A sensor board on a robot's column needs a lid against water jets (IP65) and oil mist. 1,500 are needed a year.

All positions are from the middle of the seat, heights from the lid's underside.
- Seat: a flat plate of aluminium 5052-H32, 176 × 150 mm with 10 mm corners, and on it a foam gasket with a 136 × 132 mm window. The gasket is 3 mm thick and must be squeezed to 2.
- Fixing points: M6 at x ±78, y ±65, through 6.6 mm holes in the plate. Each screw passes through a steel sleeve, 6.3 mm inside, 8 mm outside and 6 mm long, that stands on the plate.
- Board: x from −60 to 30, y ±60, its upper face at height 31. Screw heads at x −52 and 22, y ±54, reach 35.
- Free height outside: 90 mm while the lid stands over the tower at the rear of the robot's base, and over 200 mm with the column turned 90° from there.
- The lid comes off for service, with the column turned aside like that.

The gasket must be squeezed evenly, however hard the screws are turned. The sleeves do that up to 2.5 N m. They are 6 mm long and the foam ends at 2, so I make the flange 4 mm thick, with 8.3 mm holes round the sleeves. The screws then clamp steel, not plastic. At 2.5 N m each pulls about 2.1 kN, which puts 130 MPa on the 16 mm² where the sleeve bears round the plate's 6.6 mm hole; the plate yields at 160. The 10 N m usual for M6 would put over 500 there and sink the sleeves into the plate, so the screws need a torque driver set to 2.5 N m.

At 1,500 a year a mould pays, and it gives flange and hood in one piece without a joint to seal. PC-ABS is tough enough for a factory.

The hood is a gable with 3 mm walls. Its ridge lies about 34 mm off the middle and about 79 mm high. The long slope passes the screw heads by a little over 2 mm. For the mould, the ends lean in by 2° and the hood draws straight off its core. Edges at the ends have 1.5 mm radius inside and 4.5 outside, which keeps the wall even round the corner.

CAD program (CadQuery, mm):

```python
"""Resolver cover."""

import math
import cadquery as cq

DRAFT = 2
RDC_LENGTH = 176
RDC_WIDTH = 150


def lean(height):
    """What the draft takes off a side over this height."""
    return abs(height) * math.tan(math.radians(DRAFT))


RDC_SCREWS = [(x, y) for x in (-78, 78) for y in (-65, 65)]
RDC_WALL, RDC_FLANGE, RDC_FILLET = 3, 4, 1.5
SLEEVE_D = 8
RDC_RIDGE = [(-72, 0), (-62, 52, 8), (-36, 82, 10), (70, 12, 6), (72, 0)]
RDC_HOLLOW = [(-69, 0), (-59.2, 50.6, 5), (-35.4, 78, 7), (67.2, 10.2, 3), (69, 0)]


def rdc_roof(corners, half, edge):
    """A gable across the box, whose ends lean in by the draft and have an edge of that radius."""
    roof = cq.Workplane("XZ").polyline([c[:2] for c in corners]).close().extrude(half, both=True)
    # a third number rounds that corner
    for x, z, radius in (c for c in corners if len(c) > 2):
        roof = roof.edges(cq.selectors.NearestToPointSelector((x, 0, z))).fillet(radius)
    ends = (
        cq.Workplane("YZ")
        .polyline([(-half, 0), (half, 0), (half - lean(90), 90), (lean(90) - half, 90)])
        .close()
        .extrude(90, both=True)
    )
    return roof.intersect(ends).faces("<Y or >Y").edges("not <Z").fillet(edge)


def rdc_room():
    return rdc_roof(RDC_HOLLOW, RDC_WIDTH / 2 - 5 - RDC_WALL, RDC_FILLET)


cover = (
    cq.Workplane("XY")
    .placeSketch(cq.Sketch().rect(RDC_LENGTH, RDC_WIDTH).vertices().fillet(10))
    .extrude(RDC_FLANGE, taper=1)
    .union(rdc_roof(RDC_RIDGE, RDC_WIDTH / 2 - 5, RDC_FILLET + RDC_WALL))
)

# the foot of the roof on the flange
flange_top = cover.faces("|Z").faces(">Z").val()
cover = cover.newObject(flange_top.innerWires()[0].Edges()).fillet(RDC_FILLET)

cover = cover.cut(rdc_room())
cover = cover.cut(
    cq.Workplane("XY").pushPoints(RDC_SCREWS).circle((SLEEVE_D + 0.3) / 2).extrude(RDC_FLANGE)
)

result = cover
```
